- Removable tray that carries four microplates, two by two, round a 3 mm orbit at up to 1,200 rpm. 2,000 a year.
- Datum: tray centre; underside z = 0.
- Plates: 127.76 x 85.48 mm (±0.25 near the corners, ±0.5 along the sides), flange 2.41 mm high, total height 14.35 mm, 75 g each. They are gripped by hand above any rim.
- A divider, 11 mm wide and 180 mm long, lies along y in the middle. Rows are also 11 mm apart.
- A spring crosses each outer corner. It needs upright faces at x = ±143, ending at y = ±78, and at y = ±101.5, ending at x = ±115, up to z = 6.
- Support: M4 posts at (±48, 0) and (0, ±48); rubber pads at (±75, -85) and (±75, 75).
- Spills may drain only beyond x = ±86, outside the housing.
- Loads: 1.8 N sideways per plate, 15 N down at a corner.
- Bench space, orbit included: 330 x 330 mm.
- Washed with water or 70% ethanol.

The tray is washed often and moves fast, so it is thin stainless 304. At 1 mm it weighs about 0.5 kg. At 1.5 mm it would add 0.25 kg, or 0.25 x 23.7 = 6 N to balance at full speed.

Rims 6 mm high make up for the thin sheet. With 15 N spread along the end of the 69 mm overhang past the pads, a flat sheet would bend by about 0.5 mm, and by more with the load at one corner; over the first 40 mm, where the bending is greatest, the long rims make the section some seven times as stiff. Plates still stand 9 mm above them for fingers.

The blank is turret punched, then bent. The same punching run raises twelve stops from the floor, three to a plate. They stand 2.5 mm above the floor, about as high as a plate's flange. With the divider they form nests of 128.4 x 86.2 mm; the largest plate is 128.26 x 85.98 mm along its sides, where the stops stand.

The stops leave 6 x 3 mm windows. These begin at x = 92 mm, so they drain beside the housing, as do the open corners. The rims end before the corners, so the bends need no relief cuts.

CAD program (CadQuery, mm):

```python
"""Tray. Floor and rims are closed above the housing: spills leave at the corners and stops, beside it."""

import math
import cadquery as cq

QUARTERS = [(-1, -1), (1, -1), (1, 1), (-1, 1)]
CLEAR = {3: 3.4, 4: 4.5}  # screw holes
EDGE_BREAK = 0.2  # cut edges that a hand meets are brushed before polish or lacquer
TRAY_SCREW_R = 48
TRAY_W, TRAY_D, TRAY_T, TRAY_R, RIM_H = 288, 205, 1, 3, 6
RIM_END_X = 115
RIM_END_Y = 78
DIVIDER_W = 11
NEST_L, NEST_W = 128.4, 86.2  # nest for an ANSI/SLAS 1 plate, between divider and stops
STOP_W, STOP_L, STOP_RISE, STOP_X, STOP_Y = 6, 3, 80, 95, 32  # lanced stops, as low as a plate's flange; their holes drain beside the housing
STOP_FACE = TRAY_T / 2 * math.tan(math.radians(STOP_RISE / 2))  # from a stop's root to its foot on the floor
STOPS = [(i * (DIVIDER_W / 2 + NEST_L + STOP_FACE), j * STOP_Y, -90 * i) for i, j in QUARTERS]
STOPS += [(i * STOP_X, j * (DIVIDER_W + NEST_W) / 2 + s * (NEST_W / 2 + STOP_FACE), 90 - 90 * s) for i, j in QUARTERS for s in (-1, 1)]


def channel(width, height, length):
    """A U of the tray's sheet along y, its cut edges broken."""
    t = TRAY_T
    inside = (
        cq.Workplane("XY", origin=(0, 0, t))
        .box(width - 2 * t, length, height, centered=(True, True, False))
        .edges("|Y and <Z")
        .fillet(t)
    )
    return (
        cq.Workplane("XY")
        .box(width, length, height, centered=(True, True, False))
        .edges("|Y and <Z")
        .fillet(2 * t)
        .cut(inside)
        .faces("|Y or >Z")
        .edges()
        .chamfer(EDGE_BREAK)
    )


t, ends, sides = TRAY_T, channel(TRAY_W, RIM_H, 2 * RIM_END_Y), channel(TRAY_D, RIM_H, 2 * RIM_END_X)
stop = (
    cq.Workplane("XY")
    .box(STOP_W, STOP_L, t, centered=(True, False, True))
    .faces(">Y")
    .edges()
    .chamfer(EDGE_BREAK)
    .union(cq.Workplane("YZ").circle(t / 2).extrude(STOP_W / 2, both=True))
)
places = [cq.Location((x, y, 0), (0, 0, 1), turn) for x, y, turn in STOPS]
rise = cq.Location((0, 0, t / 2), (1, 0, 0), STOP_RISE)

screw_holes = cq.Workplane("XY").polarArray(TRAY_SCREW_R, 0, 360, 4).circle(CLEAR[4] / 2).extrude(RIM_H)
stop_holes = cq.Workplane("XY").pushPoints(places).rect(STOP_W, STOP_L, centered=(True, False)).extrude(RIM_H)
stops = cq.Workplane("XY").pushPoints(places).eachpoint(lambda place: stop.val().moved(place * rise))

tray = (
    cq.Workplane("XY")
    .box(TRAY_W - 4 * t, TRAY_D - 4 * t, t, centered=(True, True, False))
    .edges("|Z")
    .fillet(TRAY_R)  # the bends lie outside the flat corners, and need no reliefs
    .faces("|Z")
    .edges()
    .chamfer(EDGE_BREAK)
    .union(ends)
    .union(sides.rotate((0, 0, 0), (0, 0, 1), 90))
    .cut(screw_holes)
    .cut(stop_holes)
    .union(stops)
)

result = tray
```
